This is the metal housing that guides and shields a plug-in SFP module on a network card. Measure x back from its mouth, y from its centre line, and z from a plane that meets the board at x = 44.4 and rises 1° toward the mouth.

- Module opening: 14.0 × 8.95 mm, module resting at z = 0.45.
- Plated holes through the 1.57 mm board at y = +7.125: x = 11.6, 21.6, 31.6, 41.6; at y = −7.125: 16.6, 26.6, 36.6, 46.6; all 1.05 mm. On both sides 34.4, 39.1, 44.1, and at x = 48.675 y = 0, ±4.8; all 0.95 mm.
- Connector inside: x 38.4 to 47.6, 11.2 wide, 5.4 high. Signal tracks pass under the rear wall.
- A separate latch floor, 0.2 mm thick, clips outside the side walls from x = 10.6 to 33.2, with 2.1 × 2.05 mm windows at x = 21 and 31, z = 2.9, and 2.0 mm slots through its bends for the legs. It is then laser spot welded to the walls. Its tongue needs y = ±3.05 free at the mouth.

It takes a 90 N module pull and an 18 N ejector push on the rear wall. 200,000 a year, fitted after soldering.

Tight corners matter most, because the module fills the opening. Soft 304 stainless, 0.25 mm thick, folds to an inside radius of 0.25 mm and suits a progressive die. It is nickel plated after welding.

Roof, sides and rear wall come from one blank. The side walls turn in against the rear wall for spot welds, which close the corners. The rear wall stops short of the board to clear the tracks. At the mouth two soles fold inward to carry the module, and leave the middle open for the tongue.

Seventeen legs fit the holes. Each has an eye 0.15 mm wider than its hole, which springs as it is pressed in, and a 1.6 mm shoulder that sits on the board. Those on the side walls lean 1°, so they enter the board squarely. The 90 N pull is about 5 N a leg if shared evenly.

Lanced catches at x = 21 and 31 lean out by 10° and stand 0.3 mm proud, enough to hold the 0.2 mm floor until it is welded. The welds carry the 90 N pull, which draws the floor forward. A step in each wall at x = 33.2 stops it rearward. Twelve 2 mm holes vent the roof.

The part in FreeCAD (millimetres):

```python
"""Cage."""

from math import radians, sin, tan
import FreeCAD as App
import Part
from FreeCAD import Vector

TILT, PIVOT_X = 1, 44.4  # SFP cage for plug-in cards: it rises from the module's contacts, so that mouth and latch clear the chassis
CAGE_L, CAGE_W, CAGE_H, CAGE_T, CAGE_R = 48.8, 14, 8.95, 0.25, 0.25  # SFP cage: length overall, width and height inside
UNDER_Z = 0.2
SOLE_Z, ROOF_Z = UNDER_Z + CAGE_T, UNDER_Z + CAGE_T + CAGE_H
WALL_Y, BACK_X = (CAGE_W + CAGE_T) / 2, CAGE_L - CAGE_T / 2
LAP_Y, LAP_GAP = 5.9, 0.01  # the walls turn in against the back, and are spot welded to it
LEGS = {1: (11.6, 21.6, 31.6, 41.6), -1: (16.6, 26.6, 36.6, 46.6)}
SIDE_PINS, BACK_PINS = (34.4, 39.1, 44.1), (-4.8, 0, 4.8)
LEG_HOLE, PIN_HOLE = 1.05, 0.95
LEG_GRIP, LEG_NECK, LEG_L, SHOULDER_W = 0.15, 0.84, 3, 1.6  # every leg has an eye that closes by its grip in the hole
EYE_Z, EYE_L, EYE_RIM = -0.95, 1.8, 0.31
VENT_D, VENT_X, VENT_PITCH, VENT_Y = 2, 12.4, 9, 4
FLOOR_T, FLOOR_R, FLOOR_DROP = 0.2, 0.8, 0.1  # the floor lies below the mouth's soles, so that its bends can't catch a module
FLOOR_Z = SOLE_Z - FLOOR_DROP - FLOOR_T
FLAP_X = (10.6, 33.2)
CATCH_X, DIMPLE_X, CATCH_Z, CATCH_W, CATCH_L, CATCH_RISE = (21, 31), 40, 3, 1.6, 1.8, 10
TONGUE_W = 5.1
TONGUE_GAP = 0.5

XY = App.Rotation()
XZ = App.Rotation(Vector(1, 0, 0), 90)  # extrudes towards -y
YZ = App.Rotation(Vector(1, 1, 1), 120)  # extrudes towards +x


def outline(corners):
    """A polygon; a corner with a third number is rounded to that radius."""
    points = [Vector(x, y, 0) for x, y, *_ in corners]
    bends = []
    for before, at, after, corner in zip(points[-1:] + points[:-1], points, points[1:] + points[:1], corners):
        if len(corner) == 2:
            bends.append([at])
            continue
        radius = corner[2]
        back, onward = (before - at).normalize(), (after - at).normalize()
        half = back.getAngle(onward) / 2
        reach = radius / tan(half)
        middle = at + (back + onward).normalize() * (radius / sin(half) - radius)
        bends.append([at + back * reach, middle, at + onward * reach])
    edges = []
    for bend, following in zip(bends, bends[1:] + bends[:1]):
        if len(bend) == 3:
            edges.append(Part.Arc(*bend).toShape())
        edges.append(Part.LineSegment(bend[-1], following[0]).toShape())
    return Part.Face(Part.Wire(edges))


def extruded(face, plane, origin, length):
    """A flat outline, extruded and set on a plane."""
    solid = face.extrude(Vector(0, 0, length))
    solid.Placement = App.Placement(origin, plane)
    return solid


def both_sides(half):
    """The corners of a symmetric outline, from those of its right half."""
    return [(-x, *rest) for x, *rest in half] + half[::-1]


def formed(plane, origin, path, thickness, radius, width):
    """A strip of sheet whose middle follows the path, with round bends of that inside radius."""
    points = [Vector(x, y, 0) for x, y in path]
    runs = [(onward - at).normalize() for at, onward in zip(points, points[1:])]
    normals = [Vector(-run.y, run.x, 0) for run in runs]
    left, right = [], []
    for at, before, after in zip(points, normals[:1] + normals, normals + normals[-1:]):
        miter = (before + after) * (thickness / 2 / (1 + before.dot(after)))
        turn = round(before.cross(after).z, 6)
        for face, corner, inside in ((left, at + miter, turn > 0), (right, at - miter, turn < 0)):
            bend = [radius if inside else radius + thickness] if turn else []
            face.append((corner.x, corner.y, *bend))
    return extruded(outline(left + right[::-1]), plane, origin, width)


def board_level(x):
    """The height of the board's top, as the tilted cage sees it."""
    return (x - PIVOT_X) * tan(radians(TILT))


def press_leg(hole):
    """An eyed leg under a shoulder that seats on the board."""
    half = (hole + LEG_GRIP) / 2
    blank = outline(both_sides([(SHOULDER_W / 2, 2), (SHOULDER_W / 2, 0), (LEG_NECK / 2, 0), (half, EYE_Z + 0.4, 1),
                                (half, EYE_Z - 0.4, 1), (0.3, EYE_Z - 1.5, 1), (0.25, -LEG_L, 0.2)]))
    eye = outline(both_sides([(0.16, EYE_Z + EYE_L / 2, 0.15), (half - EYE_RIM, EYE_Z, 2), (0.16, EYE_Z - EYE_L / 2, 0.15)]))
    origin = Vector(0, CAGE_T / 2, 0)
    return extruded(blank, XZ, origin, CAGE_T).cut(extruded(eye, XZ, origin, CAGE_T))


t, r = CAGE_T, CAGE_R
roof, joint, flat, rear = ROOF_Z + t / 2, ROOF_Z - 0.5, CAGE_W / 2 - r, CAGE_L - 1
over_bend, sole_end, step = FLOOR_Z + FLOOR_T + FLOOR_R, FLAP_X[0] - 0.3, FLAP_X[1] + 0.3
sole, lap = UNDER_Z + t / 2, BACK_X - t - LAP_GAP
catches = (*CATCH_X, DIMPLE_X)
leg, pin = press_leg(LEG_HOLE), press_leg(PIN_HOLE)

cage = formed(YZ, Vector(), [(-WALL_Y, joint), (-WALL_Y, roof), (WALL_Y, roof), (WALL_Y, joint)], t, r, rear)
vents = [(VENT_X + i * VENT_PITCH / 2, y) for i in range(8) for y in ((VENT_Y, -VENT_Y) if i % 2 else (0,))]
cage = cage.cut([Part.makeCylinder(VENT_D / 2, t, Vector(x, y, ROOF_Z)) for x, y in vents])
cage = cage.fuse(formed(XZ, Vector(0, flat, 0), [(rear, roof), (BACK_X, roof), (BACK_X, joint)], t, r, 2 * flat))

back = extruded(
    outline(both_sides([(flat, joint), (flat, SOLE_Z, 0.2)])),  # clear of the pairs that pass under it
    YZ, Vector(BACK_X - t / 2, 0, 0), t,
)
turned = pin.rotated(Vector(), Vector(0, 0, 1), 90)
back = back.multiFuse([turned.translated(Vector(BACK_X, y, board_level(BACK_X))) for y in BACK_PINS])
cage = cage.fuse(back)

for side, legs in LEGS.items():
    # The floor is pushed back against the wall's step, which places the latch; a slope leads the floor in
    wall = extruded(
        outline([(0, joint), (0, over_bend), (FLAP_X[1], over_bend), (FLAP_X[1], FLOOR_Z), (step, board_level(step)),
                 (rear, board_level(rear)), (rear, joint)]),
        XZ, Vector(0, side * WALL_Y + t / 2, 0), t,
    )
    wall = wall.cut([
        Part.makeBox(CATCH_W, t, CATCH_L, Vector(x - CATCH_W / 2, side * WALL_Y - t / 2, CATCH_Z - CATCH_L / 2))
        for x in catches
    ])
    for places, shape in ((legs, leg), (SIDE_PINS, pin)):
        tilted = shape.rotated(Vector(), Vector(0, 1, 0), -TILT)
        wall = wall.multiFuse([tilted.translated(Vector(x, side * WALL_Y, board_level(x))) for x in places])
    # Lanced catches, rooted at their lower edge
    catch = Part.makeBox(CATCH_W, t, CATCH_L + 0.05, Vector(-CATCH_W / 2, -t / 2, -0.05))
    catch = catch.rotated(Vector(), Vector(1, 0, 0), -side * CATCH_RISE)
    wall = wall.multiFuse([catch.translated(Vector(x, side * WALL_Y, CATCH_Z - CATCH_L / 2)) for x in catches])
    cage = cage.fuse(wall)
    # The sole at the mouth, beside the latch, and the lap that closes the rear corner
    cage = cage.fuse(formed(YZ, Vector(), [(side * WALL_Y, over_bend), (side * WALL_Y, sole),
                                           (side * (TONGUE_W / 2 + TONGUE_GAP), sole)], t, r, sole_end))
    cage = cage.fuse(formed(XY, Vector(0, 0, SOLE_Z), [(rear, side * WALL_Y), (lap, side * WALL_Y),
                                                       (lap, side * LAP_Y)], t, r, joint - SOLE_Z))

result = cage.removeSplitter()
Part.show(result)
```
